This shaft carries one mitre gear in the robot's wrist and turns at up to 5,000 rpm with 2 N m at peak. Distances run outward from the point where the two gears' axes cross; keep 10 mm clear of that point.

- 15.6 to 35 mm: the gear, 15 mm bore, keyway for a 5 mm key
- 35 to 42 and 55 to 62 mm: two 15 mm bearings, with a 13 mm spacer between their inner rings
- 62 to 64.5 mm: free
- 64.5 to 69.5 mm: a lip seal running on 15 mm
- 70 to 84 mm: a hub with a 14 mm bore and a 5 mm keyway

The hub is either a belt pulley, which pulls sideways with about 250 N, or the input of a reducer. Gear, rings and spacer must be held end to end without play, as their position sets the mesh. 600 a year.

A 19 mm head at the inner end, 2 mm thick, and a DIN 471 circlip, 15 × 1, at the other end trap gear, rings and spacer between them. All of them go on from the outer end, so one diameter, 15.005 mm, serves gear, bearings and seal. The hub's seat drops to 13.97 mm, and its 14 mm bore slides on.

The seal lip runs at π × 15 mm × 5,000 / 60 = 3.9 m/s, which would wear a soft shaft. 42CrMo4 can be hardened just there, and the journal is then ground.

The circlip's groove is 14.3 mm across and 1.1 mm wide. It is also the weak section outside the bearings: 250 N at 14.5 mm gives 3.6 N m, or 13 MPa.

The groove starts at the outer bearing's face, at 62 mm, and alone the 1 mm circlip could move 0.1 mm outward in it. A groove set 0.1 mm further in would cure that at nominal sizes only: each bearing ring may be 0.12 mm narrower, and a slightly long stack would keep the circlip out. So the groove leaves room for a steel shim between that bearing's inner ring and the circlip, which is asked of the wrist's designer; until it is added, the stack is not held without play. Its bore is 15.05 mm, to slide over the journal, and its outside 18.5 mm, so that it touches no other part of the bearing.

The shim is 0.1 mm thick at nominal sizes. With both rings at their narrowest, a circlip 0.06 mm thinner and a groove 0.14 mm wider, as H13 allows, it is 0.1 + 2 × 0.12 + 0.06 + 0.14 = 0.54 mm, so it is kept from 0.08 to 0.54 mm in steps of 0.02 mm. The stack is pressed together, and the thickest shim that lets the circlip snap in is fitted. Less than 0.02 mm is left at the groove's outer wall, and the rings' press fit on the shaft keeps the stack closed.

Two round-ended key seats, 12 mm long and 3 mm deep, lie in line, so both are milled in one set-up. The shaft is turned between chuck and centre, as it is slim for its 70 mm.

The model, in build123d:

```python
"""Mitre shaft."""

import math
from functools import cache
from typing import NamedTuple
from build123d import *

MITRE_BACK = 35
PULLEY_Y = 70
PULLEY_LENGTH = 14
SPACER_LENGTH = 13
CIRCLIP_GROOVE = (14.3, 1.1)


class Motor(NamedTuple):
    """An AC servo motor with brake and absolute encoder; lengths are those of stator, brake and encoder."""
    rating: str
    square: float
    pilot: float
    pcd: float
    screw: int
    flange: float
    lengths: tuple
    shaft: float
    shaft_length: float
    key: tuple  # width, height, length, depth in the shaft
    grams: tuple  # stator, rotor, brake, encoder


MOTOR_400 = Motor("AC servo motor 60 flange 400 W 1.27 Nm at 3000 rpm, top speed 6000 rpm, 400 V 1.5 A, brake 24 V, 17-bit absolute encoder",
                  60, 50, 70, 5, 7, (68, 29, 22), 14, 28, (5, 5, 12, 3), (800, 350, 350, 100))
PITCH = {3: 0.5, 4: 0.7, 5: 0.8, 6: 1, 8: 1.25, 10: 1.5, 12: 1.75, 16: 2}
BEARINGS = {"6800": (10, 19, 5), "6802": (15, 24, 5), "6902": (15, 28, 7), "6808": (40, 52, 7), "6813": (65, 85, 10)}
DRILL_POINT, JIG_POINT = 140, 118
FIT = 0.03
JOURNAL = 0.005
FRONT = (1, 0, 0)
FAR = (0, 1, 0)
ORIGIN = (0, 0, 0)


def end(x):
    """Sketch plane across x: y and z."""
    return Plane.YZ.offset(x)


def facing(at, way):
    """The plane through a point whose normal is way."""
    across = Vector(FAR if abs(way[0]) > 0.99 else FRONT)
    return Plane(at, across - Vector(way) * across.dot(Vector(way)), way)


def outline(points, inset=0):
    """A polygon through (u, v) or (u, v, corner radius), drawn smaller by inset."""
    with BuildSketch() as sketch:
        Polygon(*[p[:2] for p in points], align=None)
        if inset:
            offset(amount=-inset, kind=Kind.INTERSECTION)
        for u, v, *radius in points:
            if radius:
                fillet(sketch.vertices().sort_by_distance((u, v, 0))[0], max(radius[0] - inset, min(radius[0], 3)))
    return sketch.sketch


def wrapped(circles, inset=0):
    """The outline that a band takes anticlockwise round circles (u, v, r); it passes inside those of negative radius."""
    circles = [(Vector(u, v), r - inset if r else 0) for u, v, r in circles]
    runs = []
    for (a, ra), (b, rb) in zip(circles, circles[1:] + circles[:1]):
        way = (b - a).normalized().rotate(Axis.Z, math.degrees(math.asin((ra - rb) / (b - a).length)))
        out = Vector(way.Y, -way.X)
        runs.append((a + out * ra, b + out * rb, way))
    with BuildSketch() as sketch:
        with BuildLine():
            for (start, stop, way), (onward, _, _) in zip(runs, runs[1:] + runs[:1]):
                Line(start, stop)
                if (onward - stop).length > 1e-6:
                    TangentArc(stop, onward, tangent=way)
        make_face()
    return sketch.sketch


def prism(sketch, plane, height, draft=0, edge=0):
    """A sketch extruded from a plane (against its normal if height is negative), with draft and a rounded far edge."""
    with BuildPart() as lump:
        extrude([f if f.normal_at().Z > 0 else -f for f in sketch.faces()], abs(height), taper=draft)
        if edge:
            fillet(lump.faces().sort_by(Axis.Z)[-1].edges(), edge)
    return plane * (lump.part if height > 0 else lump.part.mirror(Plane.XY))


@cache
def revolved(profile):
    with BuildPart() as lump:
        with BuildSketch(Plane.XZ):
            add(outline(profile))
        revolve(axis=Axis.Z)
    return lump.part


def spun(profile, plane=Plane.XY, mode=Mode.ADD):
    """Revolves (r, z) or (r, z, corner radius) about the plane's normal."""
    return add(plane * revolved(tuple(profile)), mode=mode)


class Round(NamedTuple):
    """A turned shape along z: steps (diameter, where it ends) outside and inside, all outer corners chamfered. A bore of 0 is a web.
    flare: how far the bore widens, at 30 degrees, toward its first end."""
    start: float
    outside: list
    inside: list = []
    edge: float = 0.5
    flare: float = 0

    def chain(self, steps, sign):
        points, z, radii = [], self.start, [None, *[d / 2 for d, _ in steps], None]
        for (d, stop), before, after in zip(steps, radii, radii[2:]):
            r = d / 2
            rises = (math.inf if other is None else max(sign * (r - other), 0) for other in (before, after))
            first, last = (0 if not d else self.edge if rise > self.edge + 0.5 or not self.edge else rise for rise in rises)
            points += [(r - sign * first, z), (r, z + first)] if first else [(r, z)]
            points += [(r, stop - last), (r - sign * last, stop)] if last else [(r, stop)]
            z = stop
        if self.flare and sign < 0:
            points[:2] = [(radii[1] + self.flare, self.start), (radii[1], self.start + self.flare * math.sqrt(3))]
        return [p for p, q in zip(points, points[1:] + [None]) if q is None or math.dist(p, q) > 1e-6]

    def profile(self):
        bore = self.chain(self.inside, -1) if self.inside else [(0, self.start), (0, self.outside[-1][1])]
        return self.chain(self.outside, 1) + bore[::-1]


def turn(shape, plane=Plane.XY, mode=Mode.ADD):
    return spun(shape.profile(), plane, mode)


class Holes(NamedTuple):
    """Like holes. kind: drill, ream or tap; head: a counterbore (d, depth) or a countersink (d,); over: metal above the mouth;
    jig: made with a twist drill in a jig."""
    name: str
    at: list
    way: tuple
    kind: str
    d: float
    depth: float
    through: bool = False
    head: tuple = ()
    over: float = 0
    jig: bool = False

    @property
    def worked(self):
        """How deep the last tool cuts at its full diameter."""
        return self.depth + self.through * (2 * PITCH[self.d] + 0.2 if self.kind == "tap" else 1)

    @property
    def drilled(self):
        """Diameter and full depth of the drilled hole."""
        if self.kind == "tap":
            return round(self.d - PITCH[self.d], 1), self.worked + 2 * PITCH[self.d]
        return (round(self.d - 0.3, 1), self.worked + (not self.jig)) if self.kind == "ream" else (self.d, self.worked)

    def cuts(self):
        (d, depth), top = self.drilled, self.over + 1
        mouth = [(self.d / 2, top)]
        if self.head:
            r, sunk = self.head[0] / 2, self.head[1:]
            mouth = [(r, top), (r, -sunk[0]), (self.d / 2, -sunk[0])] if sunk else [(r, top), (r, 0), (self.d / 2, self.d / 2 - r)]
        shank = [(self.d / 2, -self.worked)] * (d < self.d) + [(d / 2, -self.worked)] * (depth > self.worked)
        point = depth + d / 2 / math.tan(math.radians((JIG_POINT if self.jig else DRILL_POINT) / 2))
        tool = revolved(((0, top), *mouth, *shank, (d / 2, -depth), (0, -point)))
        return [facing(p, self.way) * tool for p in self.at]

    def threads(self):
        return [{"male": False, "d": self.d, "pitch": PITCH[self.d], "from": list(p), "to": list(Vector(p) - Vector(self.way) * self.depth)} for p in self.at]


class Pocket(NamedTuple):
    """A milled pocket: its outline lies on its floor, and height reaches from there toward the cutter."""
    name: str
    floor: Plane
    sketch: Sketch
    height: float

    def cuts(self):
        return [prism(self.sketch, self.floor, self.height)]


def machine(*features):
    """Cuts the seats, pockets and notches, then the holes."""
    for drilled in (False, True):
        if cuts := [cut for feature in features if isinstance(feature, Holes) == drilled for cut in feature.cuts()]:
            add(cuts, mode=Mode.SUBTRACT)


MITRE_FRONT = 15.6
SHAFT_END = PULLEY_Y + PULLEY_LENGTH
SPACER_Z = MITRE_BACK + BEARINGS["6902"][2]
OUTER_BEARING_Z = SPACER_Z + SPACER_LENGTH
CIRCLIP_Z = OUTER_BEARING_Z + BEARINGS["6902"][2]
MITRE_SHAFT = Round(MITRE_FRONT - 2, [(19, MITRE_FRONT), (15 + JOURNAL, PULLEY_Y), (14 - FIT, SHAFT_END)], edge=0.4)
MITRE_SHAFT_KEYS = [(15, 25), (14, PULLEY_Y + PULLEY_LENGTH / 2)]  # diameter, middle
MITRE_SHAFT_GROOVE = (CIRCLIP_Z, *CIRCLIP_GROOVE[::-1])  # a picked shim between ring and circlip takes up its spare width
SMALL_KEY = MOTOR_400.key


def grooved_piece(shape, groove, *holes):
    """groove: its start, width and diameter."""
    z, width, d = groove
    with BuildPart() as part:
        turn(shape)
        turn(Round(z, [(d + 10, z + width)], [(d, z + width)], 0), mode=Mode.SUBTRACT)
        machine(*holes)
    return part.part


def key_seat(key, d, middle):
    """The seat of a round-ended key in a shaft along z, on its +x side."""
    width, _, length, depth = key
    half = (length - width) / 2
    return Pocket("key seat", end(d / 2 - depth), wrapped([(0, middle + k * half, width / 2) for k in (-1, 1)]), depth + 1)


def point(place, at=ORIGIN):
    return list((place * Pos(*at)).position)


result = grooved_piece(MITRE_SHAFT, MITRE_SHAFT_GROOVE, *[key_seat(SMALL_KEY, *at) for at in MITRE_SHAFT_KEYS])
```
